A painting robot's power, signals and purge air enter through one removable plate, which closes a 360 × 400 mm opening in a flat box wall 476 mm wide and 544 mm high, the opening's centre lying 280 mm above the wall's lower edge. From that centre, the wall has M4 threads at (±195, ±215), (±195, ±72) and (±65, ±215) mm; the plate carries three M32 cable glands at (−50, −70), (−50, 0) and (−50, 70), an air inlet at (100, 0) and an outlet at (100, −110), each with a 28 mm port between two M5 screws 80 mm apart across the plate, and an M16 × 1.5 socket at (100, 150). It seals 500 Pa of clean air against solvent mist on a foam gasket, and 100 are made a year.

The air pushes with only 500 × 0.36 × 0.40 = 72 N, so the plate's job is to stay flat on its gasket and hold the fittings. I laser cut it from 4 mm S235 and paint it.

At 420 × 460 mm it overlaps the opening by 30 mm all round, with the screws in the middle of that band. The corners have a 15 mm radius, and the outer front edge is broken by 0.4 mm because hands lift the plate off.

The glands pass through 32.5 mm holes and are held by lock nuts. The air ports have 30 mm holes, 1 mm clear all round, so the M5 screws in 5.5 mm holes locate the valves. The M16 hole is tapped: 4 mm of plate gives 2.7 turns of thread, enough for a light socket, and saves a nut inside.

Paint and foam part the plate from the box, and screws through paint are no sure contact, yet it carries power cables in solvent mist: without its own earth, a damaged cable could leave it live, or static could make it spark. So it has a tapped M5 hole at (−150, −150), clear of the gasket, for an earth lead to the box. The inner face is masked before painting, 15 mm across round the hole, so that the lug lies on bare steel. The plate gives 5 turns of thread, and thread lock on the screw seals the hole. For the lead's other end I ask the box's designer for a tapped M5 hole in the box's floor, also bare under the lug; the lead is long enough to stay on while the plate is lifted off.

The model, in CadQuery:

```python
"""Connector plate."""

import cadquery as cq

EDGE_BREAK = 0.4  # on the cut edges that a hand meets
CLEAR = {3: 3.4, 4: 4.5, 5: 5.5, 6: 6.6, 8: 9, 10: 11, 12: 13.5, 16: 17.5, 20: 22}
DOOR = (420, 460, 4)
DOOR_SCREWS = [(x, y) for x in (-195, -65, 65, 195) for y in (-215, -72, 72, 215) if abs(x) > 100 or abs(y) > 100]
SOCKET_AT = [(-50, -70), (-50, 0), (-50, 70)]
GLAND_THREAD = (32, 1.5)
PURGE_AT = (100, 0)
OUTLET_AT = (100, -110)
PURGE_PORT = 28
PURGE_PITCH = 80
PURGE_SOCKET_AT, PURGE_SOCKET_THREAD = (100, 150), (16, 1.5)
EARTH_AT = (-150, -150)  # the inner face, at z = 0, stays bare for 15 mm across round this hole


def either_side(at, pitch):
    return [(at[0] + i * pitch / 2, at[1]) for i in (-1, 1)]


plate = (
    cq.Workplane("XY")
    .box(*DOOR, centered=(True, True, False))
    .edges("|Z")
    .fillet(15)
    .faces(">Z")
    .edges()
    .chamfer(EDGE_BREAK)
    .faces(">Z")
    .workplane()
    .pushPoints(DOOR_SCREWS)
    .hole(CLEAR[4])
    .pushPoints(either_side(PURGE_AT, PURGE_PITCH) + either_side(OUTLET_AT, PURGE_PITCH))
    .hole(CLEAR[5])
    .pushPoints(SOCKET_AT)
    .hole(GLAND_THREAD[0] + 0.5)
    .pushPoints([PURGE_AT, OUTLET_AT])
    .hole(PURGE_PORT + 2)
    .pushPoints([PURGE_SOCKET_AT])
    .hole(PURGE_SOCKET_THREAD[0])
    .pushPoints([EARTH_AT])
    .hole(5)  # M5
)

result = plate
```
